Inside a pleated oil mist cartridge, air flows inward through the pleats into an open bore. Something must stop the pleats from collapsing into that bore, and hold the two end caps apart. One per cartridge, 400 a year.

Sizes are from the cartridge's axis and the bottom cap's floor. The pleats' inner folds are at radius 162.5 mm. The caps' channels start at radius 159 mm, with a 2 mm bend at the floor. The floors face each other 308 mm apart, and each channel is filled with 10 mm of epoxy. Leave 2 mm of epoxy under each end.

The air flow is 0.297 m³/s, and the pressure across the pleats may reach 1,800 Pa (estimated). Clamping squeezes the cartridge with up to 840 - 265 = 575 N; assume this part takes it all. Oil that collects in the bore has to run back out through the foot of the pleats, so nothing may dam it there.

This is a cage: mostly holes, yet stiff enough to stand between the caps. I punch 1 mm galvanised sheet, which needs no paint, then roll it and weld the seam.

The outside radius is 162 mm, half a millimetre inside the folds, and the inside clears the caps' bend. At 304 mm long, it keeps 2 mm of epoxy under each end and stands 8 mm deep in it.

The holes are 22 mm squares set on their corners, in staggered rows 17.5 mm apart. They open about two thirds of the sheet, so air passes at only some 1.4 m/s. Strands 2.8 mm wide remain, at 45°. With 58 sharing the 575 N, each takes 7 N crosswise: 7 x 11 / 1.3 mm³ = 59 MPa in bending.

The rows are shifted toward the bottom, which leaves a plain band of 21 mm at the top. The lowest holes then reach 1.6 mm below the epoxy's surface, and oil runs out through them.

The part in build123d (millimetres):

```python
"""Inner liner, drawn upside down: z = 0 is its top end, and z = 304 its bottom end, 2 above the bottom cap's floor."""

from math import pi
from build123d import *

DIAMOND = 22
CARTRIDGE_BORE_R = 158
CARTRIDGE_H = 310
CAP_T = 1
CAP_BEND = 2
POTTING_BED = 2
LINER_T, LINER_H, LINER_ARC = 1, CARTRIDGE_H - 2 * (CAP_T + POTTING_BED), 359.9
LINER_ROWS, LINER_PITCH, LINER_MARGIN = 8, 35, 37
INNER_LINER_R = CARTRIDGE_BORE_R + CAP_T + CAP_BEND + LINER_T


def rolled(radius, thickness, height, arc=360):
    """A sheet rolled to an outer radius, from +x round z."""
    with BuildPart() as shell:
        with BuildSketch(Plane.XZ):
            with Locations((radius, 0)):
                Rectangle(thickness, height, align=(Align.MAX, Align.MIN))
        revolve(axis=Axis.Z, revolution_arc=arc)
    return shell.part


def liner_columns(radius):
    return int(2 * pi * radius / LINER_PITCH)


radius = INNER_LINER_R

columns = liner_columns(radius)
with BuildPart() as tube:
    add(rolled(radius, LINER_T, LINER_H, LINER_ARC))
    with Locations(*[Rot(0, 0, LINER_ARC * (column + (1 + odd) / 2) / columns) * Pos(radius, 0, LINER_MARGIN + (row + odd / 2) * LINER_PITCH)
                     for odd in (0, 1) for column in range(columns - odd) for row in range(LINER_ROWS - odd)]):
        Box(6 * LINER_T, DIAMOND, DIAMOND, rotation=(45, 0, 0), mode=Mode.SUBTRACT)

result = tube.part
```
